Design the upright that joins a spraying cart's side member to the cross beam above its castors. The side member's underside is 230 mm above the floor and the beam's top 158 mm. Both are 40 mm wide 304 stainless tubes that cross at right angles, centred on the upright's axis. The upright closes against both, all round.

The castor's swivel stands 93 mm outboard of that axis, and its wheel can trail another 35 mm outward. With the cart full on uneven floor it carries 2.5 kN. Take the whole moment on the upright, though the beam will share it.

Water and fertiliser must not collect in any open joint. Four go into each cart, 240 a year.

The gap is 72 mm, and the two tubes that meet it are 40 mm wide. A stub of 40 × 40 × 3 mm 304 tube matches them, so the weld runs round all four sides and leaves no open seam.

Taken alone, the leg sees 2,500 N × 128 mm = 320 N m. Its section modulus is about 4,760 mm³, which gives 67 MPa. The direct load adds 2,500 / 426 = 6 MPa. That is far below the yield of 304, about 205 MPa.

Both ends are shut by the neighbours' walls. Air trapped inside would expand and blow through the last stretch of weld, so one wall has a 5 mm vent at mid height. Left open, it would let water and fertiliser in, to stand 33.5 mm deep below it with no way out. So once the welded frame has cooled, the vent is closed with a short spot of TIG weld, which hardly warms the air inside. It goes through one wall only, which leaves a single hole to close.

It is sawn, and the vent is drilled in a jig.

CAD program (FreeCAD, mm):

```python
"""Castor leg, drawn lying down: x = 0 is the cross beam's top, and x runs up to the side member."""

import FreeCAD as App
import Part
from FreeCAD import Vector

TUBE, TUBE_WALL, TUBE_R = 40, 3, 5
SILL_Z = 250  # centre height
VENT = 5  # lets the air out of a tube that is welded shut
CASTOR_H = 110
PAD = (100, 70, 8)
BEAM_Z = CASTOR_H + PAD[2] + TUBE / 2
LENGTH = SILL_Z - BEAM_Z - TUBE


def rounded_bar(w, r):
    """Square bar along x, centred on the x axis, with its long edges rounded."""
    bar = Part.makeBox(LENGTH, w, w, Vector(0, -w / 2, -w / 2))
    long_edges = [e for e in bar.Edges if e.BoundBox.XLength > LENGTH / 2]
    return bar.makeFillet(r, long_edges)


tube = rounded_bar(TUBE, TUBE_R).cut(rounded_bar(TUBE - 2 * TUBE_WALL, TUBE_R - TUBE_WALL))
vent = Part.makeCylinder(VENT / 2, TUBE, Vector(LENGTH / 2, 0, 0))  # welded shut once the frame has cooled

result = tube.cut(vent)
Part.show(result)
```
